Each of the four fingers on both hands needs a small link that lets it spread sideways and flex: eight a robot, 160 a year. Datum: the spread axis, which runs through the palm's thickness (x, positive to the back of the hand). z points to the wrist, y across the hand.

- Palm: two lugs 10.6 mm apart, with a 2 mm pin on the spread axis. Each lug is 3.7 mm thick, and narrows from 12 mm wide at the palm's end (z 7) to 8 mm at its tip (z -4). Spread is 15 degrees each way; the next finger is 21 mm away and moves on its own.
- Finger: a 2 mm cross pin at z -12, in a fork with a 6 mm slot whose floor lies 5.6 mm beyond the pin. It flexes 90 degrees toward the palm, and must stop when straight.
- Two lines from the palm swing the knuckle, one at each side, pulling up to 37 N. They arrive on the palm side, about 6.5 mm off centre.
- The finger's own lines pass between them, within y ±5.

Two crossed pins 12 mm apart leave little room, so this is one tiny solid piece. It is PETG, printed in fine layers.

The body is 10 mm wide, with 0.3 mm to each palm lug. Below it a tongue 5.4 mm thick enters the finger's slot. Both pin holes are 2.25 mm, so the knuckle turns freely on pins that are held elsewhere. A spur on the tongue's back meets the slot's floor when the finger is straight, and is the stop.

Two horns reach toward the palm side, with a 1.4 mm hole for a line in each, 7.7 mm off centre. They leave 12 mm open between them for the finger's lines. At 37 N a horn bends with 37 × 5.9 = 218 N mm on a root of 3.4 x 6.5 mm with two corners bevelled off, which is about 10 MPa.

Over the horns it is 18.8 mm wide. With square edges, two neighbours that turn 15 degrees toward each other would have only about 0.25 mm left between them. The horns also straddle the palm-side lug, and at 15 degrees a square upper inner edge would come within 0.13 mm of it. The play on the pins, 0.125 mm a knuckle, would use up both gaps, so with any error of the print the horns would rub short of the full spread. The horns' upper inner and lower outer edges are therefore bevelled by 0.7 mm, which leaves about 0.4 mm to the lug and 0.6 mm between neighbours. The bevels also take two corners off each horn's root, which adds about 1 MPa to its stress.

CAD program (build123d, mm):

```python
"""Knuckle. Spreads about x by its two horns, and carries the finger's first pin."""

import math
from build123d import *

ADD = Mode.ADD
CUT = Mode.SUBTRACT
X, Y, Z = Vector(1, 0, 0), Vector(0, 1, 0), Vector(0, 0, 1)
HERE = Location()
KNUCKLE_LONG = 12
KNUCKLE_HORN = (-10.7, 7.7)
FINGER_WIDE, FINGER_THICK, TONGUE_WIDE, FINGER_PIN = 12, 11, 5.4, 2
CLEVIS_DEEP, SPUR = 5.6, 3.5  # a spur on each tongue meets the floor of the next link's slot when the joint is straight


def disc(d, u=0, v=0):
    with BuildSketch() as sketch:
        with Locations((u, v)):
            Circle(d / 2)
    return sketch.sketch


def poly(*corners):
    """Corners (u, v), or (u, v, radius)."""
    points = [c[:2] for c in corners]
    if sum(a[0] * b[1] - a[1] * b[0] for a, b in zip(points, points[1:] + points[:1])) < 0:
        points.reverse()
    with BuildSketch() as sketch:
        Polygon(*points, align=None)
        for u, v, radius in (c for c in corners if len(c) > 2 and c[2]):
            fillet(sketch.vertices().sort_by_distance((u, v, 0))[0], radius)
    return sketch.sketch


def lobe(a, d_a, b, d_b):
    """Two circles and the tangents between them."""
    a, b = Vector(a), Vector(b)
    along = (b - a).normalized()
    turn = math.degrees(math.acos((d_a - d_b) / 2 / (b - a).length))
    left, right = along.rotate(Axis.Z, turn), along.rotate(Axis.Z, -turn)
    with BuildSketch() as sketch:
        with BuildLine():
            ThreePointArc(a + left * d_a / 2, a - along * d_a / 2, a + right * d_a / 2)
            Line(a + right * d_a / 2, b + right * d_b / 2)
            ThreePointArc(b + right * d_b / 2, b + along * d_b / 2, b + left * d_b / 2)
            Line(b + left * d_b / 2, a + left * d_a / 2)
        make_face()
    return sketch.sketch


def across(axis, at):
    """The sketch plane across an axis. X: (y, z); Y: (x, z); Z: (x, y)."""
    return {"X": Plane.YZ.offset(at), "Y": Plane.XZ.offset(-at), "Z": Plane.XY.offset(at)}[axis].location


def pad(axis, outlines, start, end, mode=ADD, at=HERE):
    """Extrudes one sketch, or a list of them, along an axis."""
    faces = [at * across(axis, start) * face for outline in (outlines if isinstance(outlines, list) else [outlines]) for face in outline.faces()]
    extrude(faces, amount=end - start, dir=(at * Pos({"X": X, "Y": Y, "Z": Z}[axis])).position - at.position, mode=mode)


def spur(x, z):
    """The stop on the back of a tongue, whose pin is at x, z."""
    pad("Y", poly((x, z), (x, z - CLEVIS_DEEP), (x + SPUR, z - CLEVIS_DEEP), (x + SPUR + 1, z - 1)), -TONGUE_WIDE / 2, TONGUE_WIDE / 2)


def tongue(at):
    """A link's far end, round its pin."""
    pad("Y", lobe((0, -at + 7), FINGER_THICK - 1, (0, -at), FINGER_THICK - 1), -TONGUE_WIDE / 2, TONGUE_WIDE / 2)
    spur(0, -at)
    pad("Y", disc(FINGER_PIN + 0.25, 0, -at), -FINGER_WIDE, FINGER_WIDE, CUT)


with BuildPart() as part:
    pad("X", lobe((0, 0), 10, (0, -1), 10), -5, 5)
    tongue(KNUCKLE_LONG)
    for side in (-1, 1):
        pad("Z", poly(*((x, side * y, *radius) for x, y, *radius in ((1, 4), (-2, 9.4), (-12.5, 9.4, 1.5), (-12.5, 6, 1.5), (-4.8, 6), (-4.8, 4)))), -5, 1.5)
        pad("X", poly((side * 5.5, 0.3), (side * 5.5, 2), (side * 7.2, 2)), -13, -4.8, CUT)  # a bevel of 0.7 clears the palm's lug at full spread
        pad("X", poly((side * 8.2, -5.5), (side * 9.9, -5.5), (side * 9.9, -3.8)), -13, 0, CUT)  # and another the next knuckle
        pad("Z", disc(1.4, KNUCKLE_HORN[0], side * KNUCKLE_HORN[1]), -6, 2, CUT)
    pad("X", disc(FINGER_PIN + 0.25), -6, 6, CUT)

result = part.part
```
